Stiff core of a plush toy dog's hind leg, left and right. It joins the body to a trailing roller.

Datum: the floor under the paw's centre, in the leg's mid-plane.

- Body: a pad 7.6 mm wide, its face 1 mm inboard of the mid-plane. Two 2.6 mm screws, 13 mm apart; the upper is 8.6 mm forward and 50.8 up. Their line leans 13 degrees, foot rearward.
- Skin: leaves 5 mm outboard of the mid-plane at the upper screw, 7 at the lower.
- Roller: 12 mm across, 4 wide, on a loose 2 x 8 mm pin; axis 1.8 mm rearward, 6 up.
- Sole plate, 24 mm across: comes from below, meets the core at 4.9 mm and clamps the paw's plush hem. Two 2.2 mm screws 6.4 mm to each side; a 2 mm peg 7.2 forward.
- Loose fibre fills the leg and must not reach the roller.
- Load: 1.7 N standing.
- 400,000 a year; tools take one slide.

Both legs can share one tool if the core is symmetrical about its mid-plane, so I make it an I-beam in moulded ABS. The 2 mm web takes the screws. Its flanges straddle the body's pad with about 0.2 mm at each side, whichever side the pad is on, and so stop the leg from twisting.

The beam is 12.4 mm wide. It is 7 mm deep at the upper screw, where the skin is close, 12 at the lower screw, where the leg bends most, and 7.6 toward the foot.

The foot is a 25 mm flange, wide enough to back the hem all round. Above it a hood with 1.6 mm walls closes over the roller and keeps the fibre out, with 0.6 mm round the roller and 0.4 at each side. The pin drops into a slot from below, and the sole plate shuts it in.

The mould parts in the web, and its one slide forms the underside with well, slot and screw holes.

CAD program (build123d, mm):

```python
"""Hindleg core. Its foot is a hood that keeps the fibre off the roller, on a flange that the paw's hem is clamped to. The origin lies on the floor under the sole."""

import math
from build123d import *

DRAFT = 0.7
PIN_DRAFT = 0.55
SCREW_CLEAR = 2.9
SMALL_PILOT = 1.7
SMALL_BOSS = 4.6
PIN_D = 2
PIN_RUN = 2.2
LEG_T = 2
LEG_W = 12.4
LEG_FLANGE = 2.2
LEG_DEPTHS = (7, 12, 7.6)
LEG_SCREW_PITCH = 13
SHOULDER = (7, 48)
FORELEG_RAKE = 35
HINDLEG_LENGTH = 46
HINDLEG_RAKE = 13
ROLLER_Y, ROLLER_D, ROLLER_W, ROLLER_PIN, ROLLER_ROOM, HOOD_WALL = 67.5, 12, 4, 8, (0.6, 0.4), 1.6
SOLE_Y = 65.7
SOLE_D = 24
SOLE_Z = (2, 3.4, 4.9)
SOLE_SCREW_X = 6.4
SOLE_PEG = (0, -7.2)
FOOT_T = 1.3


def polar(origin, length, angle):
    return (origin[0] + length * math.cos(math.radians(angle)), origin[1] + length * math.sin(math.radians(angle)))


def side_place(at, x=0, turn=0):
    """Where a piece that is drawn flat lies in the side view: its Z points to the dog's left."""
    return Plane.YZ.location * Pos(*at, x) * Rot(0, 0, turn)


ROLLER_AT = (ROLLER_Y, ROLLER_D / 2)
LEGS = [(SHOULDER, -90 - FORELEG_RAKE), (polar(ROLLER_AT, HINDLEG_LENGTH, 90 + HINDLEG_RAKE), HINDLEG_RAKE - 90)]
SOLE_SCREWS = [(side * SOLE_SCREW_X, 0) for side in (1, -1)]


def outline(points, radius=0):
    with BuildSketch() as sketch:
        make_face(Wire.make_polygon(points).edges())
        if radius:
            fillet(sketch.vertices(), radius)
    return sketch.sketch


def discs(places, diameter):
    with BuildSketch() as sketch:
        with Locations(*places):
            Circle(diameter / 2)
    return sketch.sketch


def pad(centre, length, width, turn=0, radius=0):
    """A rectangle, with round corners if it has a radius."""
    with BuildSketch() as sketch:
        with Locations(centre):
            RectangleRounded(length, width, radius, rotation=turn) if radius else Rectangle(length, width, rotation=turn)
    return sketch.sketch


def sector(centre, inner, outer, first, last):
    with BuildSketch() as sketch:
        with BuildLine():
            for radius in (inner, outer):
                CenterArc(centre, radius, first, last - first)
            for angle in (first, last):
                Line(polar(centre, inner, angle), polar(centre, outer, angle))
        make_face()
    return sketch.sketch


def rise(sketch, start, end, on=Plane.YZ, draft=DRAFT, mode=Mode.ADD):
    """Extrudes a sketch along a plane's normal from start to end, narrowing by the draft."""
    faces = [Face(f.outer_wire(), f.inner_wires()) for f in sketch.faces()]
    faces = [on.offset(start).location * (f if (f.normal_at().Z > 0) == (end > start) else -f) for f in faces]
    extrude(faces, amount=abs(end - start), taper=draft, mode=mode)


def sink(sketch, start, end, on=Plane.YZ, draft=DRAFT):
    """A pocket that narrows from its mouth to its floor."""
    rise(sketch, start, end, on, draft, Mode.SUBTRACT)


def pierce(sketch, start, end, on=Plane.YZ):
    """A straight hole or window."""
    rise(sketch, start, end, on, 0, Mode.SUBTRACT)


def cored(places, diameter, start, end, on=Plane.YZ):
    """Deep screw holes, drafted about their size."""
    sink(discs(places, diameter + abs(end - start) * math.tan(math.radians(PIN_DRAFT))), start, end, on, PIN_DRAFT)


def both_ways(sketch, half, draft=1, mode=Mode.ADD):
    """Extrudes to both sides of the parting plane."""
    for side in (1, -1):
        rise(sketch, 0, side * half, Plane.XY, draft, mode)


def leg_beam(length):
    """An I-beam along X from its upper screw. It is deepest at the lower screw, and its flanges straddle the pad of the body shell."""
    (top, knee, foot), middle = (depth / 2 for depth in LEG_DEPTHS), (length / 2, 0)
    depths = [(-4.2, LEG_T / 2 + 0.5), (0, top), (LEG_SCREW_PITCH - 1, knee), (LEG_SCREW_PITCH + 7, knee), (length - 3, foot), (length + LEG_W, foot)]
    with BuildPart() as part:
        both_ways(pad(middle, length + LEG_W, LEG_W, 0, LEG_W / 2 - 0.1), knee + 1, DRAFT)
        for side in (1, -1):
            sink(pad((length / 2 - 2, 0), length + LEG_W + 4 - 2 * LEG_FLANGE, LEG_W - 2 * LEG_FLANGE + 0.15, 0, 3.8), side * (knee + 1), side * LEG_T / 2, Plane.XY)
        rise(outline([*depths, *[(s, -half) for s, half in depths[::-1]]]), -LEG_W, LEG_W, Plane.XZ, 0, Mode.INTERSECT)
        pierce(discs([(0, 0), (LEG_SCREW_PITCH, 0)], SCREW_CLEAR), -LEG_T, LEG_T, Plane.XY)
    return part.part


(hip, angle), axis, under = LEGS[1], (ROLLER_Y - SOLE_Y, ROLLER_D / 2), SOLE_Z[2]
well, rim, boss = ROLLER_D / 2 + ROLLER_ROOM[0], SOLE_D / 2 + 0.5, ROLLER_D - under - 0.5
with BuildPart() as part:
    rise(discs([(0, 0)], 2 * rim), under, under + 2 * FOOT_T, Plane.XY, 0)
    rise(outline([(-rim, under), (rim, under), (rim, under + FOOT_T), (0, under + FOOT_T + 0.3), (-rim, under + FOOT_T)]), -rim, rim, Plane.XZ, 0, Mode.INTERSECT)
    for side in (1, -1):
        rise(sector(axis, 1, well + HOOD_WALL, 0, 180), 0, side * (ROLLER_W / 2 + ROLLER_ROOM[1] + HOOD_WALL))
        rise(sector(axis, 0.5, 2.6, 0, 180), 0, side * (ROLLER_PIN / 2 + HOOD_WALL))
        rise(pad((0, ROLLER_D - boss / 2), SMALL_BOSS, boss), 0, side * (SOLE_SCREW_X + SMALL_BOSS / 2))
    add(side_place((hip[0] - SOLE_Y, hip[1]), 0, angle) * leg_beam(HINDLEG_LENGTH - LEG_W / 2))
    with BuildPart(mode=Mode.SUBTRACT):
        rise(discs([axis], 2 * well) + pad((axis[0], axis[1] / 2), 2 * well, axis[1]), -ROLLER_W, ROLLER_W, draft=0)
        rise(pad((0, axis[0]), ROLLER_W + 2 * ROLLER_ROOM[1], 3 * well), under, 2 * ROLLER_D, Plane.XY, mode=Mode.INTERSECT)
    pierce(pad((0, axis[0]), ROLLER_PIN + 0.6, PIN_D + 0.1), under, axis[1] + PIN_D / 2, Plane.XY)  # the pin's slot
    pierce(discs([SOLE_PEG], PIN_RUN), under, under + FOOT_T - 0.2, Plane.XY)
    cored(SOLE_SCREWS, SMALL_PILOT, under, ROLLER_D - 1, Plane.XY)

result = part.part
```
